This is the coloured upper shell of a robotic mower, in sun and rain all season. The maker has no paint line.

Datum: x rearward, y from the middle, z up from the ground; the rear axle is at x = 10, z = 105.
- Chassis posts meet it at (-375, ±195, 238), (-190, ±198, 275), (73, ±159, 208) and (73, ±70, 208), with 4.2 mm screws from below.
- A hatch fills x = -391 to -98, y = ±135.
- A separate console takes the top behind a seam through (x, z) = (-95, 287), (-5, 257) and (80, 240).
- Tyres: radius 105, y = 232 to 302.
- The bumper's top ends at x = -408 in the middle and slides 15 mm rearward under this part; no gap may show.
- The owner lifts the mower by this part's tail: 200 N upward at x = 112. A switching strip, 12 x 260 mm, must lie under the fingers.
- 15,000 a year.

Sun and the missing paint line settle the material: ASA, coloured through, keeps its colour outdoors. One moulding gives the whole shell.

The wall is 3.5 mm, and 4.3 round the tail, where a hollow forms the carrying grip. The switching strip is bonded to the underside there. The grip lies 39 mm behind the four rear screws, and the next pair 263 mm ahead of them, so the four take 200 x 302 / 263 = 230 N, or 57 N each if they share it evenly. All eight screws enter bosses 8.6 mm across from below, so none shows, and the bosses' roots are rounded.

Over the wheels the edge follows a radius of 123 mm, which leaves 18 mm above the lugs for clods and grass. The front edge is an arc that reaches x = -421 in the middle, 13 mm ahead of the bumper's end, so the two overlap at rest and further when the bumper is pushed in. The hatch has 1 mm at each side. Toward the console the edge stands back by 0.2 mm from the seam.

The part in CadQuery (millimetres):

```python
"""Top cover."""

import math
import cadquery as cq

AXLE_X, AXLE_Z = 10, 105
HEAVY_WALL = 3.5
DRAFT = 1
RIB_DRAFT = 0.7
ROOT_R = 1
BOSS = 8.6
PILOT = 3.35
BODY_ROWS = [
    # fender's lip, fender's root, blend at the root, shoulder, inner end of the shoulder's bevel
    ((-440, 230, 135), (-440, 227, 185), 10, (-440, 224, 246), (-440, 156, 288)),
    ((-400, 233, 135), (-400, 230, 185), 10, (-400, 226, 258), (-400, 157, 300)),
    ((-378, 234, 135), (-378, 231, 185), 10, (-378, 227, 261), (-378, 158, 303)),
    ((-362, 235, 135), (-362, 232, 185), 10, (-362, 228, 255), (-362, 158, 298)),
    ((-346, 235, 135), (-346, 232, 185), 10, (-346, 228, 253), (-346, 158, 295)),
    ((-320, 236, 135), (-320, 233, 185), 10, (-320, 229, 259), (-320, 159, 301)),
    ((-260, 238, 135), (-260, 235, 185), 12, (-260, 230, 272), (-260, 160, 314)),
    ((-200, 239, 135), (-200, 236, 187), 16, (-205, 230, 279), (-205, 160, 321)),
    ((-150, 245, 137), (-160, 236, 197), 22, (-165, 230, 283), (-165, 160, 325)),
    ((-120, 261, 152), (-135, 235, 212), 26, (-135, 230, 284), (-135, 160, 326)),
    ((-101, 268, 188), (-108, 234, 231), 24, (-105, 230, 285), (-110, 160, 327)),
    ((-64, 272, 220), (-68, 233, 246), 16, (-68, 230, 284), (-82, 160, 326)),
    ((0, 272, 239), (-14, 231, 249), 6, (-18, 229, 281), (-48, 158, 323)),
    ((58, 268, 229), (24, 222, 245), 3, (21, 220, 275), (-27, 151, 319)),
    ((99, 245, 208), (52, 186, 240), 3, (49, 185, 270), (-15, 128, 315)),
    ((115, 130, 200), (63, 100, 237), 3, (60, 100, 267), (-10, 70, 313)),
    ((117, 0, 199), (65, 0, 236), 3, (62, 0, 267), (-9, 0, 313)),
]
LIP_BLEND, SHOULDER_BLEND = 5, 4
CROWN_X, CROWN_Z, CROWN_R, CAMBER_R = -85, 310.5, 1030, 2000  # the top's highest point, and its radii along and across
TROUGH, TROUGH_Y, TROUGH_BACK, TROUGH_SLOPE = 6, 145, -58, 24  # the shallow bed of hatch and stop bar: depth, half width, end, width of its bank
COVER_FRONT = ((-409, 228), (-421, 0))
COVER_EDGE = [(-440, 250), (-394, 238), (-172, 148), (-100, 144)]  # lower edge, seen from the side
ARCH_R, TAIL_Z = 123, 185
TAIL_WALL = 4.3  # the cover is thicker round the carrying grip
TAIL_GRIP = cq.Location((115, 0, 192), (0, 1, 0), 33)
SEAM = [(-97, 330), (-95, 287), (-50, 270), (-5, 257), (32, 249), (80, 240)]  # between cover and console, seen from the side
HATCH_X, HATCH_Y = (-391, -98), 135
COVER_SCREWS = [(-375, 195, 238), (-190, 198, 275), (73, 159, 208), (73, 70, 208)]  # where cover and chassis meet; the last pair carries the grip
PANEL_AT = (17, 0, 277)
PANEL_TILT = 35


def both(points):
    """Each point with its mirror image across the middle plane."""
    return [(p[0], side * p[1], *p[2:]) for p in points for side in (-1, 1)]


def slope(degrees):
    return math.tan(math.radians(degrees))


def ring_wire(half, steps):
    """A crease all round: a spline through the half outline and its mirror image, shut by a line where it is hidden."""
    points = [cq.Vector(p.x, -p.y, p.z) for p in half[:0:-1]] + half
    spline = cq.Edge.makeSpline(points, parameters=[-s for s in steps[:0:-1]] + steps)
    return cq.Wire.assembleEdges([spline, cq.Edge.makeLine(points[-1], points[0])])


def band(wires, ruled=False):
    """The faces that run from wire to wire, without the ends."""
    return [face for face in cq.Solid.makeLoft(wires, ruled).Faces() if len(face.Edges()) > 2]


def skin(rings, blends, inset=0):
    """A solid of straight bands between creases, each crease blended. Rings run from the middle plane outward; the first and the last are flat."""
    rings = [[cq.Vector(*p) for p in ring] for ring in rings]
    count, steps = len(rings[0]), [0]
    for k in range(1, count):
        steps.append(steps[-1] + sum((ring[k] - ring[k - 1]).Length for ring in rings) / len(rings))
    if inset:
        flats = [(ring[0] - ring[-1]).cross(ring[count // 2] - ring[-1]).normalized() for ring in (rings[0], rings[-1])]
        flats = [n * math.copysign(1, n.z) for n in flats]
        way, moved = math.copysign(1, rings[0][-1].x - rings[0][0].x), []
        for i, ring in enumerate(rings):
            moved.append([])
            for k, p in enumerate(ring):
                if k == 0:
                    along = cq.Vector(0, 1, 0)
                elif k < count - 1:
                    along = (ring[k + 1] - p).normalized() + (p - ring[k - 1]).normalized()
                else:
                    along = p - ring[k - 1]
                a, b = [
                    (rings[j + 1][k] - rings[j][k]).cross(along * way).normalized() if 0 <= j < len(rings) - 1 else flats[j > 0]
                    for j in (i - 1, i)
                ]
                moved[-1].append(p - (a + b) * (inset / (1 + a.dot(b))))
        rings = moved
    last = ring_wire(rings[0], steps)
    faces = [cq.Face.makeFromWires(last)]
    for i, ring in enumerate(rings[1:], 1):
        blend = blends[i - 1] if i <= len(blends) else 0
        if not blend:
            end = ring_wire(ring, steps)
            faces += band([last, end], ruled=True)
            last = end
            continue
        sizes = blend if isinstance(blend, list) else [blend] * count
        before, after = [[p + (q - p).normalized() * size for p, q, size in zip(ring, rings[j], sizes)] for j in (i - 1, i + 1)]
        halfway = [(a + p * 2 + b) * 0.25 for a, p, b in zip(before, ring, after)]
        start, middle, end = [ring_wire(half, steps) for half in (before, halfway, after)]
        faces += band([last, start], ruled=True) + band([start, middle, end])
        last = end
    return cq.Solid.makeSolid(cq.Shell.makeShell([*faces, cq.Face.makeFromWires(last)])).fix()


def rounded_wire(x0, x1, y0, y1, z, r):
    wire = cq.Wire.makePolygon([cq.Vector(x0, y0, z), cq.Vector(x1, y0, z), cq.Vector(x1, y1, z), cq.Vector(x0, y1, z)], close=True)
    return wire.fillet2D(r, wire.Vertices())


def box(x0, x1, y0, y1, z0, z1):
    return cq.Workplane("XY", origin=(x0, y0, z0)).box(x1 - x0, y1 - y0, z1 - z0, centered=False)


def peg(x, y, z0, z1, d, draft=DRAFT):
    """An upright round of diameter d at z0, that narrows by its draft toward z1."""
    high = z1 - z0
    return cq.Solid.makeCone(d / 2, d / 2 - high * slope(draft), high, cq.Vector(x, y, z0), cq.Vector(0, 0, 1))


def boss(x, y, face, root, d=BOSS):
    return peg(x, y, face, root, d, -RIB_DRAFT)


def pilot(x, y, mouth, end, d=PILOT):
    return peg(x, y, mouth, end, d, RIB_DRAFT)


def rod(x, z, y0, y1, d):
    """A round that lies across the mower."""
    return cq.Solid.makeCylinder(d / 2, abs(y1 - y0), cq.Vector(x, min(y0, y1), z), cq.Vector(0, 1, 0))


def scoop(place, length, width, r, flare, inset=0):
    """A hollow with a flat floor on that plane, and banks that spread by flare (along, across) for each millimetre of height."""
    grow = [inset * (math.hypot(1, f) - f) for f in flare]
    wires = []
    for h in (0, 50):
        x = length / 2 + grow[0] + h * flare[0]
        y = width / 2 + grow[1] + h * flare[1]
        wires.append(rounded_wire(-x, x, -y, y, h - inset, r + inset + h * 0.4))
    return cq.Solid.makeLoft(wires, True).moved(place)


def crown_z(x, y=0):
    return CROWN_Z - CROWN_R + math.sqrt(CROWN_R**2 - (x - CROWN_X) ** 2) - y * y / (2 * CAMBER_R)


def crown(depth=0):
    """All that lies under the top's surface, taken so much lower."""
    half, wires = 300 + depth, []
    for k in range(6):
        x = -470 - depth + k * (122 + depth * 0.4)
        top = [cq.Vector(x, y, crown_z(x, y) - depth) for y in (-half, 0, half)]
        foot = [cq.Vector(x, y, 90 - depth) for y in (half, -half)]
        rest = cq.Wire.makePolygon([top[2], *foot, top[0]])
        wires.append(cq.Wire.assembleEdges([cq.Edge.makeSpline(top), *rest.Edges()]))
    return cq.Solid.makeLoft(wires)


def trough_bank(inset):
    """The room above the sloping banks of the trough."""
    rings = []
    for rise in (-3, 10):
        out = rise * TROUGH_SLOPE / TROUGH
        y, back, r = TROUGH_Y + out, TROUGH_BACK + out * 0.6, 24 + out * 0.6
        corner = [(back - r + r * math.cos(math.radians(a)), y - r + r * math.sin(math.radians(a))) for a in (0, 30, 60, 90)]
        plan = [(back, 0), (back, 60), (back, y - r - 20), *corner, *[(x, y) for x in (back - r - 20, -150, -220, -330, -455)]]
        rings.append([(px, py, crown_z(px, py) - TROUGH + rise - inset) for px, py in plan])
    return skin([[(x, y, 200) for x, y, _ in rings[0]], *rings, [(x, y, 350) for x, y, _ in rings[1]]], ())


PANEL_PLACE = cq.Location(PANEL_AT, (0, 1, 0), PANEL_TILT)


def body_form(inset=0):
    """Top cover and console as one solid."""
    lip, root, blend, shoulder, bevel = zip(*BODY_ROWS[::-1])
    foot = [(x + max(x, 0) / 120 * (z - 110) * slope(3), y + min(y, 240) / 240 * (z - 110) * slope(3), 110) for x, y, z in lip]
    rings = [foot, lip, root, shoulder, bevel, [(x - 2, y * 0.98, 345) for x, y, _ in bevel]]
    trough = cq.Workplane(obj=trough_bank(inset)).cut(crown(TROUGH + inset * 1.02))
    return (
        cq.Workplane(obj=skin(rings, (LIP_BLEND, list(blend), SHOULDER_BLEND), inset))
        .intersect(crown(inset * 1.02))
        .cut(trough)
        .cut(scoop(PANEL_PLACE * cq.Location((12, 0, 0)), 84, 168, 10, (1.3, 2.2), inset))  # the display's bed
        .cut(scoop(TAIL_GRIP, 60, 344, 8, (1.2, 1.6), inset))  # carrying grip in the tail
    )


def under_cover():
    """All that lies below the top cover's lower edge."""
    profile = [(-480, 60), (-480, COVER_EDGE[0][1]), *COVER_EDGE, (AXLE_X, COVER_EDGE[-1][1]), (AXLE_X, TAIL_Z), (160, TAIL_Z), (160, 60)]
    below = cq.Workplane("XZ", origin=(0, 400, 0)).polyline(profile).close().extrude(800)
    for side in (-1, 1):
        below = below.union(rod(AXLE_X, AXLE_Z, side * 180, side * 400, 2 * ARCH_R))
    return below


def ahead_of_cover():
    (x, y), (nose, _) = COVER_FRONT
    return (
        cq.Workplane("XY", origin=(0, 0, 100))
        .moveTo(x, -y)
        .threePointArc((nose, 0), (x, y))
        .lineTo(x + 3, 300)
        .lineTo(-500, 300)
        .lineTo(-500, -300)
        .lineTo(x + 3, -300)
        .close()
        .extrude(250)
    )


def console_room(grow=0):
    """All that lies behind and above the seam."""
    top, *rest = [(x - grow, z - grow) for x, z in SEAM]
    return (
        cq.Workplane("XZ", origin=(0, 300, 0))
        .spline(rest)
        .lineTo(rest[-1][0], top[1])
        .lineTo(*top)
        .close()
        .extrude(600)
    )


def hatch_opening():
    return box(HATCH_X[0] - 2.6, -80, -HATCH_Y - 1, HATCH_Y + 1, 200, 340).edges("|Z").fillet(2)


def is_boss_root(edge):
    """Whether the edge runs round the upper end of a boss."""
    b = edge.BoundingBox()
    return any(
        x - BOSS < b.xmin and b.xmax < x + BOSS and y - BOSS < b.ymin and b.ymax < y + BOSS and b.zmin > z + 1
        for x, y, z in both(COVER_SCREWS)
    )


spread = 2 * 90 * slope(DRAFT)
tail_block = (
    cq.Workplane("XY", origin=(102, 0, 170))
    .rect(76, 344)
    .workplane(offset=90)
    .rect(76 + spread, 344 + spread)
    .loft(ruled=True)
)
tail_room = body_form(TAIL_WALL).intersect(box(60, 140, -176, 176, 160, 262))
room = body_form(HEAVY_WALL).cut(tail_block).union(tail_room)
for x, y, z in both(COVER_SCREWS):
    room = room.cut(boss(x, y, z, z + 40))

part = (
    body_form()
    .cut(room)
    .cut(under_cover())
    .cut(ahead_of_cover())
    .cut(console_room(0.2))
    .cut(hatch_opening())
)
for y in (-HATCH_Y - 0.2, HATCH_Y + 0.2):  # the hatch's seams run on to the front
    part = part.cut(box(-430, HATCH_X[0] + 2, y - 0.6, y + 0.6, 230, 270).cut(crown(TROUGH + 1)))
part = part.edges().filter(is_boss_root).fillet(ROOT_R)  # the bosses' roots
for x, y, z in both(COVER_SCREWS):
    part = part.cut(pilot(x, y, z - 1, z + 17))

result = part
```
